- At each end of a rodless cylinder's yoke, this part runs ahead of the metal neck, parts the outer band from the inner belt and keeps the neck from rubbing in the slot.
- Datum: x outward from the yoke's end face, y across, z from the cylinder's mounting face.
- Yoke: neck 3.4 wide; 2 mm holes in the end face at z 30.5 and 39.7, 3.5 deep.
- Barrel: slot 4.4 wide, open into a 25 mm bore with its axis at z 20. Its top beside the slot is at z 36.8.
- Band, steel, 16 wide: underside at z 42.6 at x 0, falling to 41.1 at x 4.
- Belt, polyurethane, 9 wide, with two ribs along its top, 0.8 wide and 2.8 apart: their tops at z 27.3 at x 0, rising to 28.3 at x 4.
- A plastic ring in the bore has a gap 10.2 wide from x 0.2 on, and must be kept from turning.
- Up to 1,000 mm/s, light side loads, 6,000 a year.

Only resin should touch the slot, the belt and the band, so this is an acetal moulding.

Its middle is 4 mm wide. In a 4.4 mm slot that leaves 0.2 mm on each side, while the 3.4 mm neck behind has 0.5. The separator therefore touches first.

Above and below the slot it widens to 10 mm shoes. The upper one gives the band a broad surface to slide on. The belt touches the lower one only with its two ribs, so there the width serves the ring. The lower shoe stops at z 30.8, inside the bore. It fits the ring's 10.2 mm gap and keys it. The ends slope with the strips, 0.1 mm under the band and 0.2 mm over the belt, and the leading corners have a 1.5 mm radius.

It is 4 mm long. Two pegs, 3 mm long, go into the yoke's holes. They are hexagons 2.2 mm across corners, so only their corners crush and hole tolerance matters little. The mould parts at the yoke's face, with 1° of draft from there.

CAD program (CadQuery, mm):

```python
"""Belt separator. Parts belt and band ahead of the neck; its lower shoe keys the wear ring. Origin: under the yoke's end face."""

from math import cos, radians, sin, sqrt, tan
import cadquery as cq

AXIS_Z = 20
SMALL_LEAD_IN = 0.3
BELT_RIB_Z = 35.2
BELT_WAVE = (57, -22, 28)
BAND_Z = 36.8
BAND_WAVE = (48, 25, 30)  # bends the band to half its yield
CHANNEL_Z = 45.5
YOKE_END = 28
PEG_D, PEG_L, PEG_Z = 2, 3, (30.5, 39.7)
SEPARATOR_L, SEPARATOR_W, SHOE_W, SHOE_Z = 4, 4, 10, (30.8, 39)
DRAFT = 1
CRUSH = 0.2


def symmetric(half):
    return half + [(-y, z) for y, z in reversed(half)]


def crest_radius(wave):
    half, slope, foot = wave
    return half / sin(radians(abs(slope))) - foot


def lift(wave, x):
    """How far a strip stands off its seat at x."""
    half, slope, foot = wave
    crest, angle = crest_radius(wave), radians(abs(slope))
    if abs(x) > crest * sin(angle):
        height = foot - sqrt(foot**2 - (half - abs(x)) ** 2)
    else:
        height = (foot + crest) * (1 - cos(angle)) - crest + sqrt(crest**2 - x * x)
    return height if slope > 0 else -height


def under_band(x):
    return x, BAND_Z + lift(BAND_WAVE, YOKE_END + x) - 0.1


def over_belt(x):
    return x, BELT_RIB_Z + lift(BELT_WAVE, YOKE_END + x) + 0.2


def section(inset):
    """Corners (y, z) of the section, with every side moved inward by inset."""
    shoe, neck = SHOE_W / 2 - inset, SEPARATOR_W / 2 - inset
    low, high = SHOE_Z[0] - inset, SHOE_Z[1] + inset
    return symmetric([(shoe, AXIS_Z + inset), (shoe, low), (neck, low),
                      (neck, high), (shoe, high), (shoe, CHANNEL_Z - inset)])


wedge = (
    cq.Workplane("XZ")
    .polyline([over_belt(0), over_belt(SEPARATOR_L), under_band(SEPARATOR_L), under_band(0)])
    .close()
    .extrude(SHOE_W, both=True)
    .edges("|Y and >X")
    .fillet(1.5)
)
pegs = (
    cq.Workplane("YZ")
    .pushPoints([(0, z) for z in PEG_Z])
    .polygon(6, PEG_D + CRUSH)
    .extrude(-PEG_L)
)
draft_length = SEPARATOR_L + 1
separator = (
    cq.Workplane("YZ")
    .polyline(section(0))
    .close()
    .workplane(offset=draft_length)
    .polyline(section(draft_length * tan(radians(DRAFT))))
    .close()
    .loft(ruled=True)
    .intersect(wedge)
    .union(pegs)
    .faces("<X")
    .edges()
    .chamfer(SMALL_LEAD_IN)
)

result = separator
```
